Over the boards of a racing quadcopter stands a pod that guards them when the aircraft lands upside down, and this is its right-hand main member, 1,500 a year. From the frame's centre and the top of its centre plate, with x aft, it lies between 10 and 16 mm right of the centreline. M3 screws rise 4.5 mm into it at x = ±39.1, 13 mm off the centreline; M3 screws cross it at x and height (-24.4, 44.1) and (-45.3, 14.5) and also hold a 2 mm side plate, flush outside, which covers it ahead of x = -18.3 and from 9.5 mm up. An antenna plate 8.6 mm wide is screwed on at (33.8, 16.4), sloping 49 degrees down aft, with its M3 screw 12.8 mm off the centreline. Board screws beneath reach 26 mm high at x = -15 and 17 mm at x = 15, and a propeller sweeps 63.5 mm round an upright axis at x = -90.7, 70.7 mm right of the centreline.

An arch on two feet spans the boards without posts among them and sheds a blow into the frame. It is milled from 7075 plate, 6 mm thick, and anodised.

The back rises to about 48 mm near the nose and falls to the tail. The belly clears the board screws and their nuts by more than 4 mm, and the nose, with its side plate on, stays about 4 mm from the propeller. Slots about 3 mm wide lighten the band and leave about 2 mm of metal on each side, save at the front end of the upper nose slot, where only 1.2 mm is left toward the belly and nearly 3 mm toward the back.

A recess 2 mm deep takes the side plate flush, with 0.2 mm of play at its edges. The sloping seat is 9 mm wide for the 8.6 mm antenna plate, so the plate can't twist far, and a small cone at its thread clears a countersunk head. Each foot is threaded 5.5 mm deep and drilled to 7 mm, so the screws never bottom. Edges along the curves are broken by 0.3 mm.

The model, in FreeCAD:

```python
"""Right rail, lying flat: x runs aft from the frame's centre, y is the height over the centre plate.
The inner face, 10 mm right of the centreline, is on z = 0 and the outer face on z = -6."""

import math
import FreeCAD as App
import Part
from FreeCAD import Vector

SIDE_T = 2
FOOT_X, FOOT_Y = 39.1, 13
M3_CLEAR, M3_CORE, DRILL_POINT = 3.2, 2.5, 140
RAIL_T, RAIL_IN, RAIL_BREAK = 6, 10, 0.3
RAIL_BACK = [(-43.2, 0), (-43.8, 4.5), (-46.3, 9.3), (-49.6, 15.2), (-51.6, 24), (-50.2, 32.3), (-45, 39.8), (-36, 45.6), (-24, 47.8),
             (-10, 44.8), (10, 35.5), (23, 27.8), (32, 21), (37.9, 14), (41.4, 6.5), (42.3, 0)]
RAIL_BELLY = [(-35.3, 0), (-36.1, 6), (-39, 11.6), (-43, 19), (-44.4, 25), (-43, 31), (-39, 36), (-33, 39.3), (-25, 40.4),
              (-17, 39), (0, 32.2), (12, 26), (22, 19.6), (29.5, 13.2), (34, 6.2), (35.3, 0)]
RAIL_SLOTS, RAIL_SLOT_W = [((-11, 40.6), (-9, 39.9)), ((-2.5, 37.1), (12.7, 29.7)), ((19.4, 25.5), (25.6, 21.3))], 3
CHEEK_SLOTS, CHEEK_SLOT_W = [((-40.4, 38.2), (-36.5, 41.1), (-32.2, 43)), ((-48.1, 20.8), (-48.2, 25.8), (-47.1, 30.6))], 2.8
STANDOFFS = [(-24.4, 44.1), (-45.3, 14.5)]
SIDE_REAR, SIDE_STEP, SIDE_PLAY = -18.3, 9.3, 0.2
FOOT_THREAD, FOOT_DRILL = 5.5, 7
BRIDGE_AT, BRIDGE_SLOPE = (33.8, 16.4), 49  # middle of its seat on the rails
BRIDGE_W, BRIDGE_SCREW_Y, BRIDGE_PLAY, BRIDGE_RELIEF_D = 8.6, 12.8, 0.4, 3.8


def face_of(curves):
    return Part.Face(Part.Wire([c.toShape() for c in curves]))


def spline(points):
    curve = Part.BSplineCurve()
    curve.interpolate(points)
    return curve


def slot_between(a, b, width):
    a, b = Vector(*a, 0), Vector(*b, 0)
    along = (b - a) * (width / 2 / (b - a).Length)
    across = Vector(-along.y, along.x, 0)
    return face_of([
        Part.LineSegment(a + across, b + across),
        Part.Arc(b + across, b + along, b - across),
        Part.LineSegment(b - across, a - across),
        Part.Arc(a - across, a - along, a + across),
    ])


def curved_slot(points, width):
    points = [Vector(*p, 0) for p in points]
    edge = Part.Arc(*points).toShape()
    centre, radius = edge.Curve.Center, edge.Curve.Radius
    start = points[0] - edge.tangentAt(edge.FirstParameter) * (width / 2)
    end = points[2] + edge.tangentAt(edge.LastParameter) * (width / 2)
    outer = [centre + (p - centre) * (1 + width / 2 / radius) for p in points]
    inner = [centre + (p - centre) * (1 - width / 2 / radius) for p in points]
    return face_of([
        Part.Arc(*outer),
        Part.Arc(outer[2], end, inner[2]),
        Part.Arc(*inner),
        Part.Arc(inner[0], start, outer[0]),
    ])


def point_depth(diameter):
    return diameter / 2 / math.tan(math.radians(DRILL_POINT / 2))


def rail_profile():
    """The side view of the pod, with the room under the arch."""
    back = [Vector(*p, 0) for p in RAIL_BACK]
    belly = [Vector(*p, 0) for p in RAIL_BELLY]
    return face_of([
        spline(back),
        Part.LineSegment(back[-1], belly[-1]),
        spline(belly),
        Part.LineSegment(belly[0], back[0]),
    ])


def cheek_openings():
    """Slots and screw holes that side plate and rail share."""
    openings = [curved_slot(points, CHEEK_SLOT_W) for points in CHEEK_SLOTS]
    for x, y in STANDOFFS:
        openings.append(face_of([Part.Circle(Vector(x, y, 0), Vector(0, 0, 1), M3_CLEAR / 2)]))
    return openings


BRIDGE_NORMAL = Vector(math.cos(math.radians(90 - BRIDGE_SLOPE)), math.sin(math.radians(90 - BRIDGE_SLOPE)), 0)

seat_x = Vector(0, 0, 1)
seat = App.Placement(Vector(*BRIDGE_AT, BRIDGE_SCREW_Y - RAIL_IN),
                     App.Rotation(seat_x, BRIDGE_NORMAL.cross(seat_x), BRIDGE_NORMAL, "ZXY"))

up = Vector(0, 1, 0)
tapped = Part.makeCylinder(3 / 2, FOOT_THREAD, Vector(0, 0, 0), up).fuse([
    Part.makeCylinder(M3_CORE / 2, FOOT_DRILL - FOOT_THREAD, Vector(0, FOOT_THREAD, 0), up),
    Part.makeCone(M3_CORE / 2, 0, point_depth(M3_CORE), Vector(0, FOOT_DRILL, 0), up),
]).removeSplitter()

openings = cheek_openings() + [slot_between(a, b, RAIL_SLOT_W) for a, b in RAIL_SLOTS]
part = rail_profile().cut(openings).Faces[0].extrude(Vector(0, 0, RAIL_T))

rims = [e for e in part.Edges if e.BoundBox.ZLength < 0.1]
part = part.makeChamfer(RAIL_BREAK, [e for e in rims if isinstance(e.Curve, Part.BSplineCurve)
                                     or e.CenterOfMass.x > SIDE_REAR and e.CenterOfMass.y > 1])

# recess for the side plate
part = part.cut(Part.makeBox(50, 50, SIDE_T, Vector(SIDE_REAR + SIDE_PLAY - 50, SIDE_STEP, RAIL_T - SIDE_T)))

# seat of the antenna bridge
seat_w = BRIDGE_W + BRIDGE_PLAY
relief = BRIDGE_RELIEF_D / 2
for tool in (
    Part.makeBox(3 * RAIL_T, seat_w, 5, Vector(-3 * RAIL_T / 2, -seat_w / 2, 0)),
    Part.makeCylinder(3 / 2, 8, Vector(0, 0, -8)),  # M3
    Part.makeCone(0, relief, relief, Vector(0, 0, -relief)),  # clears the cone of the screw's head
):
    part = part.cut(tool.transformed(seat.toMatrix()))

for x in (-FOOT_X, FOOT_X):
    part = part.cut(tapped.translated(Vector(x, 0, FOOT_Y - RAIL_IN)))

result = part.mirror(Vector(0, 0, 0), Vector(0, 0, 1))
Part.show(result)
```
